This wall closes the rear of an outdoor robot's chassis, whose side plates and floor are 4 mm aluminium 5052; 100 are needed a year. With x from the robot's centre, y from its centre line and heights from the ground, the side plates end at x = 330 with outer faces at y = ±257, the floor's underside climbs from 123 at x = 346 to 149 at x = 406, and the top is at 382. The end face at x = 410 takes a bumper (M6 at y = ±50 and ±150, height 195; lead at y = 100), a charging block (M4 at y = ±87, heights 254 and 344; terminals within 146 x 90 centred at 299), 18 mm sensors at y = ±163, height 351, and a 22 mm switch at y = 128, height 300, while 45 degree faces centred at x = 381.5, y = ±228.5 take a 22 mm stop button at 347 and a handle with M6 screws at 193 and 287 that lifts 255 N.

One strip of 4 mm 5052 sheet does the whole job: it welds to side plates and floor without a change of alloy or thickness. It is laser cut and bent four times by 45 degrees, with a 5 mm inside radius. That gives a 400 mm end face, two corner facets and a short return on each side.

The returns run 23 mm along the sides before they meet the side plates, so the weld lies on flat sheet and clear of the bend. Each facet is 80.6 mm wide, of which about 73 mm stays flat between the bends, enough for a 40 mm stop button and the handle.

The lower edge slopes up along the facets from 123 to 148 mm, to follow the rising floor. The charging block's M4 threads are cut straight into the sheet, 14 mm outside the terminal window. The upper and lower outside edges are broken by 0.4 mm, because hands reach them.

CAD program (CadQuery, mm):

```python
"""Rear wall."""

import math
import cadquery as cq

SIDES = (-1, 1)


def both(half, middle=0):
    return middle - half, middle + half


CLEAR = {2.5: 2.9, 3: 3.4, 4: 4.5, 5: 5.5, 6: 6.6, 8: 9}
EDGE_BREAK = 0.4  # on the cut edges that a hand meets
HALF_L, HALF_W, FACET = 410, 257, 57  # the front mirrors the rear
FLOOR_Z, KICK, SEAM_Z = 123, 25, 382
WALL, BEND_R = 4, 5
SIDE_END = 330


def half_outline(inset):
    """The rear half of the plan, from the left side round to the right."""
    a, b, c = HALF_L - inset, HALF_W - inset, FACET - inset * (2 - math.sqrt(2))
    return [(SIDE_END, -b), (a - c, -b), (a, c - b), (a, b - c), (a - c, b), (SIDE_END, b)]


STOP_Z, PANEL_HOLE = 347, 22.3  # IEC 60947 panel hole
HANDLE_Z, HANDLE_PITCH = 240, 94
SONAR_Y, SONAR_Z, SONAR_HOLE = 163, 351, 18.3
SWITCH_Y, SWITCH_Z = 128, 300
BUMPER_Z = 195
BUMPER_SCREWS, BUMPER_LEAD, BUMPER_HOLE = (-150, -50, 50, 150), 100, 10
CHARGE_Z = 299
BLOCK_WINDOW = (146, 90)
BLOCK_THREADS = [(y, z) for y in both(87) for z in both(45, CHARGE_Z)]


def plan(inset, r):
    """The plan at full height, with its four bends rounded."""
    return (
        cq.Workplane("XY", origin=(0, 0, FLOOR_Z))
        .polyline(half_outline(inset))
        .close()
        .extrude(SEAM_Z - FLOOR_Z)
        .edges("|Z and (not <X)")
        .fillet(r)
    )


def facet(side):
    """The plane of a rear corner facet: z looks outward, y up."""
    origin = (HALF_L - FACET / 2, side * (HALF_W - FACET / 2), 0)
    return cq.Workplane(cq.Plane(origin=origin, xDir=(-side, 1, 0), normal=(1, side, 0)))


def end_wall_blank():
    """Two facets whose lower edges climb to the end face."""
    flat = FACET / math.sqrt(2) - (BEND_R + WALL) * math.tan(math.radians(22.5))
    wall = plan(0, BEND_R + WALL).cut(plan(WALL, BEND_R))
    for side in SIDES:
        slope = [
            (side * flat, FLOOR_Z),
            (-side * flat, FLOOR_Z + KICK),
            (-side * FACET, FLOOR_Z + KICK),
            (-side * FACET, FLOOR_Z),
        ]
        wall = wall.cut(facet(side).polyline(slope).close().extrude(-FACET / 2))
    kick = cq.Workplane("XY").box(WALL + 1, 2 * (HALF_W - FACET), KICK, centered=(False, True, False))
    return wall.cut(kick.translate((HALF_L - WALL - 1, 0, FLOOR_Z)))


# The upper and the lower edge of the blank's outside
part = (
    end_wall_blank()
    .faces()
    .filter(lambda f: abs(f.normalAt().z) < 0.01 and f.normalAt().dot(f.Center()) > 0)
    .edges()
    .filter(lambda e: abs(e.tangentAt(0.5).z) < 0.9)
    .chamfer(EDGE_BREAK)
)

# Handles and stop buttons on the facets
for side in SIDES:
    part = (
        part.copyWorkplane(facet(side))
        .pushPoints([(0, z) for z in both(HANDLE_PITCH / 2, HANDLE_Z)])
        .hole(CLEAR[6], WALL)
        .pushPoints([(0, STOP_Z)])
        .hole(PANEL_HOLE, WALL)
    )

# Sonars, bumper, charging block and switch on the end face
part = (
    part.copyWorkplane(cq.Workplane("YZ", origin=(HALF_L, 0, 0)))
    .pushPoints([(y, SONAR_Z) for y in both(SONAR_Y)])
    .hole(SONAR_HOLE, WALL)
    .pushPoints([(y, BUMPER_Z) for y in BUMPER_SCREWS])
    .hole(CLEAR[6], WALL)
    .pushPoints([(BUMPER_LEAD, BUMPER_Z)])
    .hole(BUMPER_HOLE, WALL)
    .pushPoints(BLOCK_THREADS)
    .hole(4, WALL)
    .pushPoints([(SWITCH_Y, SWITCH_Z)])
    .hole(PANEL_HOLE, WALL)
)

window = cq.Workplane("XY").box(2 * WALL, *BLOCK_WINDOW).edges("|X").fillet(8)
result = part.cut(window.translate((HALF_L - WALL / 2, 0, CHARGE_Z)))
```
